An ultrasonic sensor hangs on the right side wall of a moving robot arm, in view of the operator. Its mounting block and lead need a cover.

- Datum: wall face x = 0, sensor axis y = 0, underside of the block z = 0.
- The block fills x = 0 to 28, y = ±42, z = 0 to 25.
- The sensor screws up into the block at x = 14 with an M12 thread 20 long, which ends in a shoulder 26 across.
- The lead leaves upward at x = 14. Hide it from the right up to z = 100.
- The wall runs from y = -293 to 153. At the end of travel a window stands at x = 50.
- The arm moves at 500 mm/s; the cover must not turn or rattle.
- 150 a year, indoors.

The sensor's own shoulder can hold the cover, so no further screws are needed. I make it an angle of 2 mm aluminium sheet, laser-cut, folded once and powder coated.

The lower leg passes under the block with a 12.4 hole for the M12 thread and is clamped there. One round thread would let it turn, but the leg's long edge lies against the arm's wall and stops that. The leg is 32 deep, so the upright stands clear of the 28 mm block, and 18 remain to the window at the end of travel.

The upright is 112 high and ends at z = 110, past the 100 asked. The hood is 290 long, centred on the sensor. Its ends and top stay open, so the lead leaves freely and the blank needs only one bend, with a 4 mm outside radius.

The model, in build123d:

```python
"""Sensor hood. Hides the sensor's block and lead; the sensor's shoulder clamps it.

Drawn in its place on the arm: the brief's datum lies at x = 98, y = 70, z = 650 here, with the axes the same way round.
"""

import math
from build123d import *

RIGHT = (1, 0, 0)
BACK = (0, 1, 0)
UP = (0, 0, 1)
BOTH = (-1, 1)
CUT = Mode.SUBTRACT


def about(middle, *offsets):
    return [middle + side * offset for offset in offsets for side in BOTH]


SHEET_T, BEND_R = 2, 4  # outside radius
ARM_HALF = 95
WALL_T = 3
SENSOR_X = ARM_HALF + WALL_T + 14
SENSOR_Y = 70
SENSOR_Z = (424, 519, 648)
SENSOR_HOOD = (32, 290, 112)


def facing(point, way):
    """A place at the point, with its z along the way."""
    way = Vector(way)
    return Location(Plane(point, x_dir=BACK if abs(way.X) > 0.9 else RIGHT, z_dir=way))


def inset(corners, by, closed=True):
    """Corners (a, b) or (a, b, radius), each side moved to its left; the arcs keep their centres."""
    points, moved = [Vector(c[0], c[1]) for c in corners], []
    for k, corner in enumerate(corners):
        into, onward = (points[k] - points[k - 1]).normalized(), (points[(k + 1) % len(points)] - points[k]).normalized()
        if not closed:
            into, onward = onward if k == 0 else into, into if k == len(points) - 1 else onward
        shift = Vector(-into.Y - onward.Y, into.X + onward.X) * (by / (1 + into.dot(onward)))
        radius = [r - math.copysign(1, into.cross(onward).Z) * by for r in corner[2:]]
        moved.append(((points[k] + shift).X, (points[k] + shift).Y, *radius))
    return moved


def outline(*corners):
    """A closed sketch through corners (a, b) or (a, b, radius)."""
    points, turns = [Vector(c[0], c[1]) for c in corners], []
    for k, (corner, point) in enumerate(zip(corners, points)):
        back, on = (points[k - 1] - point).normalized(), (points[(k + 1) % len(points)] - point).normalized()
        if len(corner) > 2 and corner[2] > 0:
            half = math.acos(back.dot(on)) / 2
            leg, rise = corner[2] / math.tan(half), corner[2] / math.sin(half) - corner[2]
            turns.append((point + back * leg, point + (back + on).normalized() * rise, point + on * leg))
        else:
            turns.append((point,))
    edges = []
    for turn, following in zip(turns, turns[1:] + turns[:1]):
        if len(turn) == 3:
            edges.append(Edge.make_three_point_arc(*turn))
        if (following[0] - turn[-1]).length > 1e-6:
            edges.append(Edge.make_line(turn[-1], following[0]))
    return Face(Wire(edges))


def folded(corners, thickness):
    """The section of a bent sheet: one face runs through the corners, and the sheet lies to its left."""
    return [*corners, *reversed(inset(corners, thickness, closed=False))]


def slab(axis, start, end, corners, mode=Mode.ADD):
    """Extrudes an outline along an axis. Its corners are (y, z) for "x", (x, z) for "y" and (x, y) for "z"."""
    plane, way = {"x": (Plane.YZ.offset(start), RIGHT), "y": (Plane.XZ.offset(-start), BACK), "z": (Plane.XY.offset(start), UP)}[axis]
    extrude(plane * outline(*corners), amount=abs(end - start), dir=Vector(way) * math.copysign(1, end - start), mode=mode)


def rods(points, way, d, length, mode=Mode.ADD):
    with Locations(*[facing(point, way) for point in points]):
        Cylinder(d / 2, length, align=(Align.CENTER, Align.CENTER, Align.MIN), mode=mode)


def drill(points, way, d, depth):
    rods(points, way, d, depth, CUT)


(deep, long, high), x, z = SENSOR_HOOD, ARM_HALF + WALL_T, SENSOR_Z[2]
with BuildPart() as part:
    slab("y", *about(SENSOR_Y, long / 2), folded([(x, z), (x + deep, z, BEND_R), (x + deep, z + high)], SHEET_T))
    drill([(SENSOR_X, SENSOR_Y, z)], UP, 12.4, SHEET_T)

result = part.part
```
